Water collects at the bottom of a filter bowl while air swirls above it. We need a part that keeps the air from picking the water up again, and that also holds the filter element in place.

Measure down from the element's top face. The element is a soft tube, 33 mm outside, 25 mm inside and 40 mm long. Air passes inward through it and leaves upward through its bore. Its carrier above has an M24 × 1.5 female thread that starts at zero and runs 7.5 mm up. A valve guide hangs into that thread: Ø15.2 down to 2.5 mm above zero, then a 12 mm hexagon to 0.7 mm below it.

The bowl's bore is Ø48.6 at 51 mm down, and its rounded floor lies at 90.5 mm. At least 50 cm³ must stay calm. Water must run down past the part. The element is changed by hand. 60,000 a year.

The element has to be clamped between two faces, so the baffle reaches through it and screws into the carrier. It is moulded in PBT with 30% glass, which is stiff and takes up little water.

An M24 × 1.5 ring at the top engages the carrier by 6 mm and is hollow to clear the valve guide. A cross-shaped post joins it to the foot and leaves four open channels for the air. The element stands on a shoulder that falls 3° outward, so its inner edge is pressed first and seals.

Below, a cone spreads to Ø47. That leaves a gap of 0.8 mm all round, through which water runs down the wall. The edge ends 51 mm down, with about 65 cm³ of calm room beneath. The cone is hollow to keep its wall even. The part is moulded lying down, because the post's channels open sideways.

CAD program (FreeCAD, mm):

```python
"""Baffle, upright along +Z. The element's top face, from which the brief measures, lies at Z = -37.5."""

import math

import FreeCAD as App
import Part
from FreeCAD import Vector

M24_D = 24
M24_DRILL = 22.5
GUIDE_BOTTOM = -38.2
ELEMENT_R, ELEMENT_BORE, ELEMENT_TOP, ELEMENT_Z = 16.5, 12.5, -37.5, -77.5
BAFFLE_R, BAFFLE_Z = 23.5, -88.5
BAFFLE_THREAD = (ELEMENT_TOP - 2, ELEMENT_TOP + 6)
AXIS = Vector(0, 0, 1)


def lean(height, degrees=1):
    return abs(height) * math.tan(math.radians(degrees))


def outline(points):
    """A closed outline."""
    return Part.Face(Part.makePolygon(points + points[:1]))


def turned(points):
    """Revolves (radius, height) points about the Z axis."""
    return outline([Vector(r, 0, z) for r, z in points]).revolve(Vector(), AXIS, 360)


BAFFLE_HOLLOW = [(0, BAFFLE_Z), (BAFFLE_R - 2, BAFFLE_Z), (8.4, ELEMENT_Z - 5.6), (8.2, ELEMENT_Z - 2.4), (0, ELEMENT_Z - 2.4)]

nut_z, top = BAFFLE_THREAD
baffle = turned([(0, ELEMENT_Z + lean(ELEMENT_BORE, 3)), (ELEMENT_R, ELEMENT_Z - lean(ELEMENT_R - ELEMENT_BORE, 3)),
                 (ELEMENT_R, ELEMENT_Z - 2), (10.5, ELEMENT_Z - 2.6), (10.5, ELEMENT_Z - 4),
                 (BAFFLE_R, BAFFLE_Z + 1.6), (BAFFLE_R, BAFFLE_Z), (0, BAFFLE_Z)])

hollow = turned(BAFFLE_HOLLOW)
rim = [e for e in hollow.Edges
       if isinstance(e.Curve, Part.Circle) and abs(e.Curve.Center.z - (ELEMENT_Z - 2.4)) < 1e-4]
baffle = baffle.cut(hollow.makeFillet(1, rim))

# cross-shaped post
arm_r = M24_DRILL / 2 - 0.3
arm = outline([Vector(0, -1.1, ELEMENT_Z), Vector(arm_r, -0.9, ELEMENT_Z),
               Vector(arm_r, 0.9, ELEMENT_Z), Vector(0, 1.1, ELEMENT_Z)])
arm = arm.extrude(Vector(0, 0, ELEMENT_TOP + 1.5 - ELEMENT_Z))
arms = [arm.rotated(Vector(), AXIS, angle) for angle in (0, 90, 180, 270)]
baffle = baffle.multiFuse(arms).removeSplitter()

# clears the valve guide; turned so that the cone's seam falls between the arms
depth = top - (GUIDE_BOTTOM - 1)
bore = Part.makeCone(8.4 - lean(depth, 3), 8.4, depth, Vector(0, 0, GUIDE_BOTTOM - 1))
baffle = baffle.cut(bore.rotated(Vector(), AXIS, 45))

ring = turned([(9.7, nut_z), (M24_D / 2, nut_z), (M24_D / 2, top), (9.85, top)])
result = baffle.fuse(ring).removeSplitter()
Part.show(result)
```
